A toy robot's left leg is a strut 24 mm wide, and this shell covers the outer half of its thigh, from the knee's end, 91 mm above the ankle pin, up to the hip. Heights are from that pin, depths from its line, widths from the leg's mid-plane. The inner half sends two 8.4 mm tubes into the strut at heights 101 and 128, depth 0. They end 6 mm outboard with sockets 5.8 mm wide and 1 mm deep, each with a 2.9 mm hole for a 2.6 × 8 tapping screw. Both halves leave a front opening for a plate: round at the bottom (radius 11.5, lowest at 109), 18 mm to each side at 133. A link moves behind the strut and reaches 23.6 mm behind the pin line. The leg swings 10° each way about an axis at 161, under a hip housing whose underside is at 150 and which reaches 31 mm back. The robot's arm may rest on the shell with 4 N. We need 60,000 a year.

The shell has to hide the strut, clear the hip and bear a light push, so I mould it in ABS with a 1.8 mm wall. Its skin swells to 24 mm from the mid-plane and 29 mm behind the pin line, which leaves room for the link. The room is tightest at the lower edge, where the skin is only 25.8 mm deep and its inside passes about 0.4 mm behind the link.

The top edge is at 147 in the middle but slopes down to about 144 at the back. At full swing the back edge rises by 28.5 × sin 10° = 5 mm. A level edge at 147 would run into the housing; the sloped one passes about 1 mm below it.

Two bosses, 5.5 mm across with 2.1 mm pilot holes, reach in to 5 mm from the mid-plane and sit in the inner half's sockets, so that the screws also line up the halves. Beside each boss a thin rib ends 0.05 mm from the strut's flank and keeps the shell from being squeezed in. A groove runs round the shell at 96.5, 0.8 mm wide at the parting and, with its draft, about 1.35 mm on the outside.

The model, in CadQuery:

```python
"""Left outer thigh. X is up from the ankle pin, Y forward from its line and Z outward from the leg's mid-plane."""

import math
import cadquery as cq

WALL = 1.8
RIB = 1.2
DRAFT, PIN_DRAFT, SKIN_DRAFT = 1.0, 0.8, 3.0
GROOVE_W, GROOVE_DEPTH = 0.8, 0.4  # styling lines
PILOT, BOSS = 2.1, 5.5
STRUT_W = 24
THIGH_SCREWS = (101, 128)
SHELL_MEET = 5
THIGH = [(88, -25.5, 14, 17.5), (104, -27, 16.5, 21.2), (120, -29, 18, 23.7), (136, -29, 18.5, 24), (152, -28, 18, 19.5)]
THIGH_SIDE = [(91.5, -35), (143, -35), (147, -6, 20), (147, 11, 4), (151, 20), (151, 25), (91, 25), (92.5, 0, 40)]
THIGH_PLATE = [(0, 93, 11.5), (18.5, 133, 40), (19.5, 155), (-19.5, 155), (-18.5, 133, 40)]
LEG_FULL = 3.2
THIGH_BAND = 96.5


def slope(angle):
    return math.tan(math.radians(angle))


def outline(workplane, corners, grow=0.0):
    """A closed wire through corners (x, y) or (x, y, radius), anticlockwise, moved outward by grow."""
    points, ends = [cq.Vector(c[0], c[1]) for c in corners], []
    for k, corner in enumerate(corners):
        a = (points[k] - points[k - 1]).normalized()
        b = (points[(k + 1) % len(points)] - points[k]).normalized()
        turn = math.atan2(a.cross(b).z, a.dot(b))
        out = cq.Vector(a.y + b.y, -a.x - b.x).normalized()
        tip = points[k] + out * (grow / math.cos(turn / 2))
        r = corner[2] + grow * math.copysign(1, turn) if len(corner) > 2 else 0
        run = r * abs(math.tan(turn / 2))
        middle = tip - out * math.copysign(r / math.cos(turn / 2) - r, turn)
        ends.append((tip - a * run, middle, tip + b * run, r))
    wire = workplane.moveTo(ends[-1][2].x, ends[-1][2].y)
    for start, middle, end, r in ends:
        wire = wire.lineTo(start.x, start.y)
        if r:
            wire = wire.threePointArc((middle.x, middle.y), (end.x, end.y))
    return wire.close()


def rib(x0, x1, y0, y1, root, tip):
    """A drafted block that has these sizes at its tip."""
    grow = 2 * (root - tip) * slope(PIN_DRAFT)
    return (
        cq.Workplane("XY", origin=((x0 + x1) / 2, (y0 + y1) / 2, tip))
        .rect(x1 - x0, y1 - y0)
        .workplane(offset=root - tip)
        .rect(x1 - x0 + grow, y1 - y0 + grow)
        .loft(ruled=True)
    )


def quadrant(a, b, n, steps):
    """Points (size, rise) at even steps up a superellipse of fullness n, a wide and b high, that leans in by the skin's draft."""
    lean = slope(SKIN_DRAFT) * b / a
    rises = [1 - (1 - k / 600) ** 3 for k in range(601)]
    fine = [p for p in (((1 - lean * r) * (1 - r ** n) ** (1 / n), r) for r in rises) if p[0] > 0]
    fine.append((0.0, fine[-1][1]))
    run = [0.0]
    for p, q in zip(fine, fine[1:]):
        run.append(run[-1] + math.hypot(a * (q[0] - p[0]), b * (q[1] - p[1])))
    points = []
    for k in range(steps + 1):
        s = run[-1] * k / steps
        i = next((j for j, length in enumerate(run) if length > s), len(run) - 1)
        t = (s - run[i - 1]) / (run[i] - run[i - 1])
        points.append([p + (q - p) * t for p, q in zip(fine[i - 1], fine[i])])
    return [(size, rise / fine[-1][1]) for size, rise in points]


def leg_skin(rows, wall=0.0):
    """A skin along X through rows (x, y0, y1, height), above the parting; with wall, the room in it."""
    sections = []
    for x, y0, y1, high in rows:
        middle, half = (y0 + y1) / 2, (y1 - y0) / 2 - wall
        arch = quadrant((y1 - y0) / 2, high, LEG_FULL, 6)
        arch += [(-size, rise) for size, rise in arch[-2::-1]]
        points = [(middle + half * size, (high - wall) * rise) for size, rise in arch]
        section = cq.Workplane("YZ", origin=(x, 0, 0)).spline(points, parameters=list(range(len(points)))).close()
        sections.append(section.val())
    return cq.Workplane(obj=cq.Solid.makeLoft(sections))


def leg_window(corners, low=4.8, high=25):
    """The prism of a plate on the front of the leg, which widens toward the outside."""
    grow = (high - low) * slope(PIN_DRAFT) / 2
    inner = outline(cq.Workplane("ZX", origin=(0, low, 0)), corners, -grow)
    return outline(inner.workplane(offset=high - low), corners, grow).loft(ruled=True)


def screw_bosses(screws, root, tip):
    """Drafted screw bosses with their pilot holes."""
    base = cq.Workplane("XY", origin=(0, 0, tip))
    spots = [(x, 0) for x in screws]
    bosses = base.pushPoints(spots).circle(BOSS / 2).extrude(root - tip, taper=-PIN_DRAFT)
    pilots = (
        cq.Workplane("XY", origin=(0, 0, tip))
        .pushPoints(spots)
        .circle(PILOT / 2)
        .extrude(root - tip, taper=PIN_DRAFT)
    )
    return bosses.cut(pilots)


def make_left_outer_thigh():
    root = 27
    groove = rib(THIGH_BAND, THIGH_BAND + GROOVE_W, -40, 40, root, 0).cut(leg_skin(THIGH, GROOVE_DEPTH))

    # the room inside, less the bosses and fins that stand in it
    room = leg_skin(THIGH, WALL).cut(screw_bosses(THIGH_SCREWS, root, SHELL_MEET))
    for x in THIGH_SCREWS:
        room = room.cut(rib(x - RIB / 2, x + RIB / 2, -7.5, -2, root, STRUT_W / 2 + 0.05))

    side_view = outline(cq.Workplane("XY"), THIGH_SIDE).extrude(30, taper=DRAFT)
    return leg_skin(THIGH).cut(groove).cut(room).intersect(side_view).cut(leg_window(THIGH_PLATE))


result = make_left_outer_thigh()
```
